- Rotor shaft of a leg joint's motor: 7 N m at peak, 2,500 rpm.
- Datum: the rear face of the front bearing; plus is toward the gears.
- Two bearings 15 × 24 × 5 mm, at 0 to 5 and −18.9 to −23.9 mm, pressed on.
- Sun gear with a 14 mm bore, at 6.5 to 13.5 mm, pressed on from the front.
- Magnet ring with a 48.04 mm bore, at −2.85 to −17.85 mm, bonded on from behind.
- Encoder disc, its hub bored 14.98 mm, at −23.9 to −26.7 mm, pressed on.
- A cable tube of 11 mm outside diameter passes through the middle and turns at another speed.
- The joint reverses quickly, so weight far from the axis hurts.
- 300 a year.

The tube fixes the inside: an 11.6 mm bore leaves 0.3 mm all round. Under the sun gear that leaves a wall of only 1.2 mm, yet 7 N m twists it to just 25 MPa. I choose 42CrMo4 for the ground press seats.

The shaft is turned in one piece with its hub, so magnets and bearings share an axis, and then ground. Both journals are 15.01 mm for the bearings, and the nose is 14.04 mm for the sun gear. Shoulders of 17.6 mm stop the bearings' inner rings.

The hub is 48 mm across, with a 50 mm collar, 1 mm thick, at its front. The magnet ring slides on from behind and stops there while the adhesive cures. Peak torque loads the bond by only 0.13 MPa. A solid hub would be dead weight that is reversed with every step, so six 10 mm holes go through it and take out about 59 g.

The part in build123d (millimetres):

```python
"""Large rotor shaft. The brief's datum, the rear face of the front bearing, lies at z = -32.5; +z points toward the gears."""

import math
from collections import namedtuple
from build123d import *

Module = namedtuple("Module", "name d length neck shoulder mount_circle mount_screw out out_circle out_screw pilot race gears stator rotor hub stack tie_circle tie flange annulus")
LARGE = Module("Large", 96, 66, 72, 9, 85, 5, 58, 44, 6, 26, 18, 30, 82, 65, 48, 15, 88.5, 40, 96, 74)
SMALL = Module("Small", 62, 58, 46, 7, 54, 3, 38, 27, 4, 16, 15, 28, 48, 34, 26, 9, 54.5, 35, 62, 44)
JOURNAL = 15
NOSE = 14
SHAFT_BORE = 11.6
TIGHT = 0.04
K5 = 0.005
ADD = Mode.ADD
CUT = Mode.SUBTRACT


def sin(degrees):
    return math.sin(math.radians(degrees))


def cos(degrees):
    return math.cos(math.radians(degrees))


def polar(radius, angle, centre=(0, 0)):
    return centre[0] + radius * cos(angle), centre[1] + radius * sin(angle)


def pattern(diameter, count=6, first=0):
    return [polar(diameter / 2, first + k * 360 / count) for k in range(count)]


def outline(points):
    """A sketch from corners (u, v) or (u, v, radius)."""
    path = []
    for k, p in enumerate(points):
        here, radius = Vector(*p[:2]), p[2] if len(p) > 2 else 0
        back, on = ((Vector(*points[j % len(points)][:2]) - here).normalized() for j in (k - 1, k + 1))
        half = back.get_angle(on) / 2
        reach = radius * cos(half) / sin(half)
        path.append((here + back * reach, here + (back + on).normalized() * (radius / sin(half) - radius), here + on * reach) if radius else (here,))
    return sketch_along(path)


def sketch_along(path):
    edges = []
    for k, part in enumerate(path):
        if len(part) == 3:
            edges.append(Edge.make_three_point_arc(*part))
        if (part[-1] - (following := path[(k + 1) % len(path)][0])).length > 1e-6:
            edges.append(Edge.make_line(part[-1], following))
    return Face(Wire(edges))


def laid_on(axis, level):
    """The sketch plane square to an axis: (u, v) is (y, z) on X, (x, z) on Y and (x, y) on Z."""
    return {"X": Plane.YZ.offset(level), "Y": Plane.XZ.offset(-level), "Z": Plane.XY.offset(level)}[axis]


def holes(axis, start, end, diameter, spots=((0, 0),), at=Location(), mode=CUT):
    """Round holes along an axis; with mode=ADD, bosses."""
    plane = laid_on(axis, max(start, end) if axis == "Y" else min(start, end))
    with Locations(*(at * plane.location * Pos(*spot) for spot in spots)):
        Cylinder(diameter / 2, abs(end - start), align=(Align.CENTER, Align.CENTER, Align.MIN), mode=mode)


def turned(profile, mode=ADD, at=Location()):
    """Revolves corners (radius, z) about Z."""
    revolve(at * (Plane.XZ * outline(profile)), Axis(at.position, Plane(at).z_dir), mode=mode)


def motor_span(m):
    """Front and rear end of the windings, front and rear end of the lamination stack."""
    front, rear = -m.gears - 3, 13.3 - m.length
    return front, rear, (front + rear + m.stack) / 2, (front + rear - m.stack) / 2


m = LARGE

top, bottom = motor_span(m)[2:]
nose, journal, hub = NOSE / 2 + TIGHT / 2, JOURNAL / 2 + K5, m.hub / 2
tip, front, back, tail = 11 - m.gears, -m.gears - 2.5, 14.6 - m.length, 6.3 - m.length
with BuildPart() as shaft:
    turned([(SHAFT_BORE / 2, tip), (nose - 0.4, tip), (nose, tip - 0.4), (nose, tip - 7), (journal - 0.2, tip - 7), (journal, tip - 7.2), (journal, front), (8.8, front),
            (8.8, top + 1), (hub + 1, top + 1), (hub + 1, top), (hub, top), (hub, bottom + 0.5), (hub - 0.5, bottom), (8.8, bottom), (8.8, back), (journal, back),
            (journal, tail + 0.4), (journal - 0.4, tail), (SHAFT_BORE / 2, tail)])
    if m is not SMALL:
        holes("Z", bottom, top + 1, m.hub / 2 - 14, pattern(m.hub / 2 + 9.5))

result = shaft.part
```
